- Joins a levelling foot to the side plate of a heavy machine, so that the machine stands on its feet alone.
- The plate is upright mild steel, 20 mm thick, and ends 10 mm above the floor. The block sits on its outer face.
- The foot has an M16 stem whose top is 95 mm above the floor, and a pad 54 mm across and 14 mm high. A lock nut 14.8 mm high goes on top of the block.
- The pad must clear the plate.
- A cover closes the space 278 mm out from the plate.
- Load: 6.2 kN upward, when a station of the machine rocks on two of its four feet.
- Needed: 160 a year.

The pad's radius is 27 mm, so the stem stands 30 mm out from the plate and the pad clears it by 3 mm. Any further out would only add bending.

At 6.2 kN the root sees 6.2 × 30 = 186 N m. A section 50 mm wide and 40 mm high has a modulus of 13,300 mm³, which gives 14 MPa. The height also gives the M16 thread 40 mm of engagement, tapped right through so that the foot can be screwed up from below.

The block is a 60 mm length of S235 flat bar, sawn and tapped, with no milling. It is welded to the plate because that needs no holes there and no screws to work loose. Its underside sits 30 mm above the floor, which leaves stem above the block for the lock nut. It is powder coated with the plate.

The model, in build123d:

```python
"""Foot block. x runs outward from the plate's outer face, and z up from the block's underside, 30 mm above the floor."""

from build123d import *

RIGHT, LEFT, AFT, FORE, UP, DOWN = (Vector(v) for v in ((1, 0, 0), (-1, 0, 0), (0, 1, 0), (0, -1, 0), (0, 0, 1), (0, 0, -1)))
PITCH = {3: 0.5, 4: 0.7, 5: 0.8, 6: 1, 8: 1.25, 10: 1.5, 12: 1.75, 14: 2, 16: 2}
TAP_DRILL = {3: 2.5, 4: 3.3, 5: 4.2, 6: 5, 8: 6.8, 10: 8.5, 12: 10.2, 14: 12, 16: 14}
DRILL_POINT = 0.3  # 118 degree point, times the drill
FOOT_BLOCK = (60, 50, 40)
FOOT_OUT = 30


def frame(origin, z_dir, x_dir=None):
    return Location(Plane(origin=origin, x_dir=x_dir, z_dir=z_dir))


def middle(pair):
    return (pair[0] + pair[1]) / 2


def span(pair):
    return abs(pair[1] - pair[0])


def between(a, b, mode=Mode.ADD):
    """In a sketch: the rectangle over the ranges a and b."""
    with Locations((middle(a), middle(b))):
        Rectangle(span(a), span(b), mode=mode)


def spun(contour):
    return Solid.revolve(Face(Wire.make_polygon([(r, 0, z) for r, z in contour])), 360, Axis.Z)


def note(p, **feature):
    """Keeps a feature's sizes with the piece, for its drawing and its programs."""
    vars(p).setdefault("features", []).append(feature)


def finished(p):
    part = p.part
    part.features = vars(p).get("features", [])
    return part


def hole(p, points, out, contour, **sizes):
    """Holes of this contour (radius, depth) into the face that looks toward out."""
    with Locations(*[frame(at, out) for at in points]):
        add(spun([(0, 0), *[(r, -z) for r, z in contour], *([(0, -contour[-1][1])] if contour[-1][0] else [])]), mode=Mode.SUBTRACT)
    for at in points:
        note(p, at=Vector(at), out=Vector(out), **sizes)


def tap(p, points, out, size, depth, blind=True):
    """A metric thread; a blind one is drilled three pitches deeper."""
    core, floor = TAP_DRILL[size], depth + 3 * PITCH[size] * blind
    below = [(core / 2, depth), (core / 2, floor), (0, floor + DRILL_POINT * core)] * blind
    hole(p, points, out, [(size / 2, 0), (size / 2, depth), *below], kind="hole", d=core, depth=floor, blind=blind, tap=size, thread=depth)


with BuildPart() as p:
    with BuildSketch():
        between((0, FOOT_BLOCK[0]), (-FOOT_BLOCK[1] / 2, FOOT_BLOCK[1] / 2))
    extrude(amount=FOOT_BLOCK[2])
    tap(p, [(FOOT_OUT, 0, FOOT_BLOCK[2])], UP, 16, FOOT_BLOCK[2], blind=False)

result = finished(p)
```
